This is the body of a two-stage gear unit; 2,000 are needed a year. From the motor's joint face and axis: the motor enters on an 80 mm spigot, held by M6 screws at 0, 90, 180 and 270° on a 100 mm circle. The countershaft lies 45.23 mm below, with 35 mm bearing cups between 45 and 104 mm, then a shim pack of about 1 mm, a circlip, and a cap that closes the bore. The output shaft lies 3.46 mm above, with a 47 mm cup from 45 mm and a 55 mm cup ending at 132 mm. Centred on that shaft, a flange meets it at 137 mm and enters the 55 mm bore by 4 mm to press on a shim pack, with an O-ring in the bore's chamfer and M6 screws on a 75 mm circle at 22.5, 67.5, 112.5, 157.5, 202.5 and 337.5°. Wheels of 70 mm (24 to 40 mm) and 80 mm (63 to 90 mm) are fitted later, under a lid of 97 x 139 mm with eight M6 screws. It holds 0.4 litres of oil, and takes 5 kN sideways at 176 mm and an estimated 5 kN of bearing thrust.

Neither wheel passes a bearing bore, so the top is open from 22.5 to 92.5 mm. The output wheel's rim reaches 43.6 mm above the motor's axis, which sets the lid's face at 46 mm. A bay runs back to 17.5 mm and lets a straight tool in behind the first wheel.

Both rear cups sit in one inner wall, 13 mm thick, so the rearward thrusts of both shafts end there. Two cored windows let the oil through it. Between the front bores only 3.7 mm of wall is left, and about 1 mm at the chamfered front edge, so the neck is solid around the countershaft's bore to back it.

I choose sand-cast iron: it expands nearly as the steel cups do, and one core forms the oil room, with walls of about 5.5 mm and up. The mould parts across the axis, with 1° of draft each way. The round face for the motor stands about 12 mm above the cast top and would lock in the rear half, so the core's print must run back over the top to it and form its front side. Bearing seats, joint faces and threads are machined, including M10 x 1 holes for breather, filler, level and drain.

The model, in CadQuery:

```python
"""Gear housing, drawn with Z along the motor's axis from its joint face, X across and Y up; a station is a Z."""

from math import acos, atan, cos, degrees, radians, sin, tan
import cadquery as cq

DRAFT = 1  # degrees, outside of castings
SAND_STOCK = 2
CAST_RADIUS = 3
LEAD_IN = 0.5
PITCH = {3: 0.5, 4: 0.7, 5: 0.8, 6: 1, 10: 1.5}  # ISO coarse threads
BORE_CLIPS = {35: (37, 1.5, 1.6, 3.4), 40: (42.5, 1.75, 1.85, 3.9)}  # DIN 472, by bore: groove, thickness, groove width, rim
TAPER_BEARINGS = {"30202": (15, 35, 11.75, 11, 10), "30204": (20, 47, 15.25, 14, 12), "33006": (30, 55, 20, 20, 16)}  # bore, outside, width, cone, cup


def polar(radius, angle, centre=(0, 0)):
    return centre[0] + radius * cos(radians(angle)), centre[1] + radius * sin(radians(angle))


HELIX = 20
MOTOR_PINION = dict(module=1, teeth=21, helix=-HELIX, shift=0.2)
FIRST_WHEEL = dict(module=1, teeth=64, helix=HELIX, shift=-0.2)
COUNTER_PINION = dict(module=1.5, teeth=12, helix=HELIX, shift=0.3)
OUTPUT_WHEEL = dict(module=1.5, teeth=49, helix=-HELIX, shift=-0.3)


def pitch_radius(gear):
    return gear["module"] * gear["teeth"] / 2 / cos(radians(gear["helix"]))


COUNTER_AXIS = (0, -round(pitch_radius(MOTOR_PINION) + pitch_radius(FIRST_WHEEL), 2))
OUTPUT_AXIS = (0, round(COUNTER_AXIS[1] + pitch_radius(COUNTER_PINION) + pitch_radius(OUTPUT_WHEEL), 2))
ADAPTER_D, ADAPTER_SPIGOT, ADAPTER_CIRCLE, ADAPTER_RECESS = 120, 80, 100, 3.5  # 120 motor adapter
ADAPTER_SCREWS = [polar(ADAPTER_CIRCLE / 2, a) for a in (90, 180, 270, 0)]
BOX_REAR, BOX_PARTING, BOX_STEP, BOX_FRONT, NECK_FACE = 11, 59.5, 64.5, 103, 137
WIDE_HALF, WIDE_R, NARROW_HALF, NARROW_R, BOX_CORNER = 70, 89, 62.5, 80, 10
BOX_TOP, RIM_FOOT, RIM_REAR, RIM_FRONT = 46, 34, 9, 106
CAST_TOP = BOX_TOP + SAND_STOCK + 0.6
BOX_WALL = 6.5
ROOM_REAR, OPENING_REAR, OPENING_FRONT, OPENING_HALF, OPENING_CORNER = 17.5, 22.5, 92.5, 54, 6
BAY_FROM, BAY_TO = -6, 46  # across: the opening runs back to the rear wall here, and lets straight tools in behind the first wheel
SEAM_WIDTH, SEAM_HEIGHT, SEAM_FOOT = 2.4, 0.5, -47  # fettled parting seam on both sides
WEB_REAR, HUB_REAR, HUB_FRONT, WEB_TOP = 46, 42, 59, 38  # inner bearing wall, flush with its hubs in front: it takes the thrust of both shafts
INPUT_HOLE, OUTPUT_CORE, COUNTER_CORE, OIL_WINDOW, OIL_WINDOWS = 56, 36, 26, 28, [(-40, -42), (40, -42)]
SIDE_FLUTES, SIDE_FLUTE_R, SIDE_FLUTE_DEPTH = [-5 - 11.5 * k for k in range(4)], 7, 2
NECK_R, NECK_BOSS_R, NECK_CIRCLE, COUNTER_BOSS_R = 35, 7, 75, 24
KEEL_R = 26  # the neck is solid from its lower bosses round the countershaft's bore, and backs the wall between the two bores
NECK_ANGLES = (22.5, 67.5, 112.5, 157.5, 202.5, 337.5)
NECK_SCREWS = [polar(NECK_CIRCLE / 2, a, OUTPUT_AXIS) for a in NECK_ANGLES]
COVER_SCREWS = [(16, 62), (57.5, 62), (99, 55), (99, 0), (99, -55), (57.5, -62), (16, -62), (16, -15)]  # station, across
PLUG_D = 10
PLUG_STATION, BREATHER_UP, LEVEL_UP, DRAIN_ANGLE, FILL_AT = 32, 32, -6, 295, (80, 14)
SEAT_REAR = 45  # both rear cups stop here
OUTPUT_PASSAGE, OUTPUT_SHOULDER, COUNTER_SHOULDER = 48, 41, 29
COUNTER_TEETH_TO = 92.25
SHIM, FLANGE_PILOT, FLANGE_SEAL_CHAMFER = 1, 4, 2.1  # the flange's pilot bears on the shim pack of the output shaft's bearings, and its O-ring lies in the bore's chamfer
OUTPUT_SHIM_AT = NECK_FACE - FLANGE_PILOT - SHIM
OUTPUT_BEARING_AT = OUTPUT_SHIM_AT - TAPER_BEARINGS["33006"][2]
COUNTER_CLIP_AT = COUNTER_TEETH_TO + TAPER_BEARINGS["30202"][2] + SHIM
COUNTER_CLIP_GROOVE = COUNTER_CLIP_AT + BORE_CLIPS[35][1] - BORE_CLIPS[35][2]  # the circlip lies on the groove's outer wall
FLANGE_THREAD = 13
COVER_REAR = 9.3


def prism(outline, start, end, draft=0):
    """An outline drawn from one station to another, narrowing by the draft."""
    block = cq.Workplane("XY").placeSketch(outline).extrude(abs(end - start), taper=draft)
    if end < start:
        block = block.mirror("XY")
    return block.translate((0, 0, start))


def turned(profile, at=(0, 0)):
    """A profile of (diameter, station) revolved about an axis along Z."""
    points = [(d / 2, z) for d, z in profile]
    return cq.Workplane("XZ", origin=(*at, 0)).polyline(points).close().revolve(360, (0, 0, 0), (0, 1, 0))


def bore(profile, at=(0, 0)):
    return turned([(0, profile[0][1]), *profile, (0, profile[-1][1])], at)


def blend(part, station, radius, half, low, top):
    """Rounds the edges that lie at this station, with their middles inside the given half width and heights."""

    def chosen(edge):
        box, middle = edge.BoundingBox(), edge.positionAt(0.5)
        level = max(abs(box.zmin - station), abs(box.zmax - station)) < 0.05
        return level and abs(middle.x) < half and low < middle.y < top

    return part.edges().filter(chosen).fillet(radius)


def discs(diameter, places=((0, 0),)):
    return cq.Sketch().push(places).circle(diameter / 2).reset()


def rounded(width, height, radius, at=(0, 0)):
    return cq.Sketch().push([at]).rect(width, height).reset().vertices().fillet(radius).reset()


def drill_depth(size, thread):
    return thread + 3 * PITCH[size]


def drill_point(diameter):
    return diameter / 2 / tan(radians(70))


def holes(places, diameter, depth, thread=None):
    """Holes against the Z of each place. With a thread of that length, diameter is its size and the tap drill runs on."""
    core = diameter - PITCH[diameter] if thread else diameter
    steps = [(diameter, -thread), (core, -thread)] if thread else []
    tool = turned([(0, 0), (diameter, 0), *steps, (core, -depth), (0, -depth - (drill_point(core) if thread else 0))]).val()
    return cq.Compound.makeCompound([tool.moved(place) for place in places])


def tapped(places, size, thread):
    return holes(places, size, drill_depth(size, thread), thread)


def on_face(points, station, way=1):
    """Places on a face across the axis that looks forward (1) or back (-1)."""
    return [cq.Location((x, y, station), (1, 0, 0), 0 if way > 0 else 180) for x, y in points]


def groove(diameter, root, start, width):
    """Profile points of a groove, in the order of rising stations."""
    return [(diameter, start), (root, start), (root, start + width), (diameter, start + width)]


def box_outline(half, radius):
    return (
        cq.Sketch()
        .circle(radius)
        .push([(0, CAST_TOP - radius)])
        .rect(2 * half, 2 * radius, mode="i")
        .reset()
        .vertices("<Y")
        .fillet(BOX_CORNER)
        .reset()
    )


def keel_corners(boss_r):
    """Where a tangent from the neck's lower boss to the keel touches both, and the boss's middle."""
    span = cq.Vector(*NECK_SCREWS[-1]) - cq.Vector(*COUNTER_AXIS)
    angle = degrees(atan(span.y / span.x) - acos((KEEL_R - boss_r) / span.Length))
    return [polar(KEEL_R, angle, COUNTER_AXIS), polar(boss_r, angle, NECK_SCREWS[-1]), NECK_SCREWS[-1]]


def neck_outline(grow=0):
    side = keel_corners(NECK_BOSS_R + grow)
    centre = cq.Vector(*OUTPUT_AXIS)
    return (
        cq.Sketch()
        .push([cq.Location((*OUTPUT_AXIS, 0), (0, 0, 1), NECK_ANGLES[0])])
        .circle(NECK_R + grow)
        .push(NECK_SCREWS)
        .circle(NECK_BOSS_R + grow)
        .push([cq.Location((*COUNTER_AXIS, 0), (0, 0, 1), 90)])
        .circle(KEEL_R)
        .reset()
        .polygon([*side, *[(-x, y) for x, y in side[::-1]], side[0]])
        .clean()
        .vertices()
        .filter(lambda v: abs((v.Center() - centre).Length - NECK_R - grow) < 0.01)
        .fillet(3)
        .reset()
    )


def slope(length, draft=DRAFT):
    return abs(length) * tan(radians(draft))


def gear_housing_outside():
    """The casting without its core; the mould parts across the axis."""
    part = prism(box_outline(WIDE_HALF, WIDE_R), BOX_PARTING, BOX_REAR, DRAFT)
    part = part.union(prism(box_outline(WIDE_HALF, WIDE_R), BOX_PARTING, BOX_STEP, DRAFT))
    part = part.faces("<Z or >Z").edges().filter(lambda e: e.Center().y < BOX_TOP).fillet(3)
    part = part.union(prism(box_outline(NARROW_HALF, NARROW_R), BOX_PARTING, BOX_FRONT, DRAFT))
    part = part.union(prism(discs(ADAPTER_D + 0.4), BOX_REAR + 1, -SAND_STOCK, DRAFT))
    part = part.union(prism(neck_outline(0.3), BOX_FRONT - 1, NECK_FACE + SAND_STOCK, DRAFT))
    part = blend(part, BOX_REAR, 2, ADAPTER_D / 2 + 1, -ADAPTER_D / 2 - 1, BOX_TOP)
    part = blend(part, BOX_STEP, 2, NARROW_HALF + 1, -NARROW_R - 1, BOX_TOP)
    part = blend(part, BOX_FRONT, 2, 50, COUNTER_AXIS[1] - KEEL_R - 2, BOX_TOP)
    flutes = [(side * (NARROW_HALF + SIDE_FLUTE_R - SIDE_FLUTE_DEPTH), up) for side in (1, -1) for up in SIDE_FLUTES]
    for place in flutes:
        part = part.cut(prism(discs(2 * (SIDE_FLUTE_R + slope(BOX_FRONT - BOX_PARTING)), [place]), BOX_FRONT, BOX_STEP + 2, DRAFT))
    for half, start, end in ((WIDE_HALF - 0.5, BOX_PARTING, COVER_REAR), (NARROW_HALF + 0.5, BOX_PARTING, RIM_FRONT)):
        rim = rounded(2 * half, CAST_TOP - 0.2 - RIM_FOOT, 1, (0, (CAST_TOP - 0.2 + RIM_FOOT) / 2))
        part = part.union(prism(rim, start, end, DRAFT))
    for way in (1, -1):
        seam = rounded(2 * (WIDE_HALF + SEAM_HEIGHT), BOX_TOP - 1 - SEAM_FOOT, 0.4, (0, (BOX_TOP - 1 + SEAM_FOOT) / 2))
        part = part.union(prism(seam, BOX_PARTING, BOX_PARTING + way * SEAM_WIDTH / 2, 10))
    return part


def room_outline(half, radius):
    side = [(half, -radius - 1), (half, 12), (OPENING_HALF, 24)]
    return (
        cq.Sketch()
        .polygon([*side, *[(-x, y) for x, y in side[::-1]], side[0]])
        .circle(radius, mode="i")
        .vertices()
        .fillet(5)
        .reset()
    )


def opening(foot, top, inset=0):
    """The opening under the cover, from one height to another."""
    plane = cq.Workplane("ZX", origin=(0, foot, 0))
    bay = (
        plane.moveTo(OPENING_REAR, (BAY_FROM + BAY_TO) / 2)
        .rect(2 * (OPENING_REAR - ROOM_REAR), BAY_TO - BAY_FROM)
        .extrude(top - foot)
        .edges("|Y")
        .fillet(CAST_RADIUS)
    )
    return (
        cq.Workplane("ZX", origin=(0, foot, 0))
        .moveTo((OPENING_REAR + OPENING_FRONT) / 2, 0)
        .rect(OPENING_FRONT - OPENING_REAR, 2 * (OPENING_HALF - inset))
        .extrude(top - foot)
        .edges("|Y")
        .fillet(OPENING_CORNER)
        .union(bay)
        .edges("|Y")
        .filter(lambda e: abs(e.Center().z - OPENING_REAR) < 0.01 and BAY_FROM - 0.01 < e.Center().x < BAY_TO + 0.01)
        .fillet(1)
    )


def gear_housing_room():
    """Oil room with the bearing wall across it, and the cored openings."""
    wall = (
        prism(rounded(2 * WIDE_R, 2 * WIDE_R, 1, (0, WEB_TOP - WIDE_R)), WEB_REAR, HUB_FRONT)
        .union(prism(discs(TAPER_BEARINGS["30204"][1] + 15, [OUTPUT_AXIS]), HUB_REAR, HUB_FRONT))
        .union(prism(discs(2 * COUNTER_BOSS_R, [COUNTER_AXIS]), HUB_REAR, HUB_FRONT))
    )
    room = prism(room_outline(WIDE_HALF - BOX_WALL, WIDE_R - BOX_WALL), ROOM_REAR, BOX_STEP - BOX_WALL)
    room = room.faces(">Z").edges().fillet(CAST_RADIUS)
    room = room.faces("<Z").edges().fillet(CAST_RADIUS)
    room = room.union(prism(room_outline(OPENING_HALF + 0.5, NARROW_R - BOX_WALL), WEB_REAR, OPENING_FRONT))
    room = room.faces(">Z").edges().fillet(CAST_RADIUS)
    room = room.union(opening(20, CAST_TOP + 1, 0.5)).cut(wall)
    # the top edges of the wall stay sharp
    room = blend(room, WEB_REAR, 2, WIDE_HALF, -WIDE_R, WEB_TOP - 0.1)
    room = blend(room, HUB_FRONT, CAST_RADIUS, WIDE_HALF, -WIDE_R, WEB_TOP - 0.1)
    return (
        room.union(prism(discs(OIL_WINDOW, OIL_WINDOWS), WEB_REAR, HUB_FRONT + CAST_RADIUS))
        .union(prism(discs(INPUT_HOLE), -SAND_STOCK, OPENING_REAR + 1))
        .union(prism(discs(OUTPUT_CORE - 2, [OUTPUT_AXIS]), HUB_REAR - 1, NECK_FACE + SAND_STOCK))
        .union(prism(discs(COUNTER_CORE, [COUNTER_AXIS]), HUB_REAR - 1, NECK_FACE + SAND_STOCK))
    )


def plug_places():
    """Breather, level plug, filler plug and drain plug: each looks out of its wall."""
    side = WIDE_HALF - slope(BOX_PARTING - PLUG_STATION)
    return [
        cq.Location((side, BREATHER_UP, PLUG_STATION), (0, 1, 0), 90),
        cq.Location((side, LEVEL_UP, PLUG_STATION), (0, 1, 0), 90),
        cq.Location((NARROW_HALF, FILL_AT[1], FILL_AT[0]), (0, 1, 0), 90),
        cq.Location((0, 0, 0), (0, 0, 1), DRAIN_ANGLE) * cq.Location((WIDE_R, 0, PLUG_STATION), (0, 1, 0), 90),
    ]


PLUG_HOLE_DEPTHS = (18, 10, 10, 10)


def clip_groove(bore_d, start):
    return groove(bore_d, BORE_CLIPS[bore_d][0], start, BORE_CLIPS[bore_d][2])


front, rear, counter = (TAPER_BEARINGS[n][1] for n in ("33006", "30204", "30202"))
part = gear_housing_outside().cut(gear_housing_room())
part = part.intersect(cq.Workplane("XY").rect(4 * WIDE_R, 4 * WIDE_R).extrude(NECK_FACE))
part = part.cut(cq.Workplane("XY").box(2 * WIDE_R, 20, NECK_FACE, centered=(True, False, False)).translate((0, BOX_TOP, RIM_REAR)))
part = part.cut(bore([(ADAPTER_SPIGOT + 2 * LEAD_IN, 0), (ADAPTER_SPIGOT, LEAD_IN), (ADAPTER_SPIGOT, ADAPTER_RECESS)]))
part = part.cut(bore([
    (OUTPUT_SHOULDER, HUB_REAR - 1), (OUTPUT_SHOULDER, SEAT_REAR), (rear, SEAT_REAR), (rear, HUB_FRONT - 1), (OUTPUT_PASSAGE, HUB_FRONT - 1),
    (OUTPUT_PASSAGE, OUTPUT_BEARING_AT - 1), (front, OUTPUT_BEARING_AT - 1), (front, NECK_FACE - FLANGE_SEAL_CHAMFER),
    (front + 2 * FLANGE_SEAL_CHAMFER, NECK_FACE),
], OUTPUT_AXIS))
part = part.cut(bore([
    (COUNTER_SHOULDER, HUB_REAR - 1), (COUNTER_SHOULDER, SEAT_REAR), (counter, SEAT_REAR), *clip_groove(counter, COUNTER_CLIP_GROOVE),
    (counter, NECK_FACE - LEAD_IN), (counter + 2 * LEAD_IN, NECK_FACE),
], COUNTER_AXIS))
part = part.cut(tapped([cq.Location((across, BOX_TOP, station), (1, 0, 0), -90) for station, across in COVER_SCREWS], 6, 13))
part = part.cut(holes(on_face(ADAPTER_SCREWS, 0, -1), 6, 15, 12))
part = part.cut(tapped(on_face(NECK_SCREWS, NECK_FACE), 6, FLANGE_THREAD))
for place, depth in zip(plug_places(), PLUG_HOLE_DEPTHS):
    part = part.cut(holes([place * cq.Location((0, 0, 1))], PLUG_D, depth + 1))

result = part
```
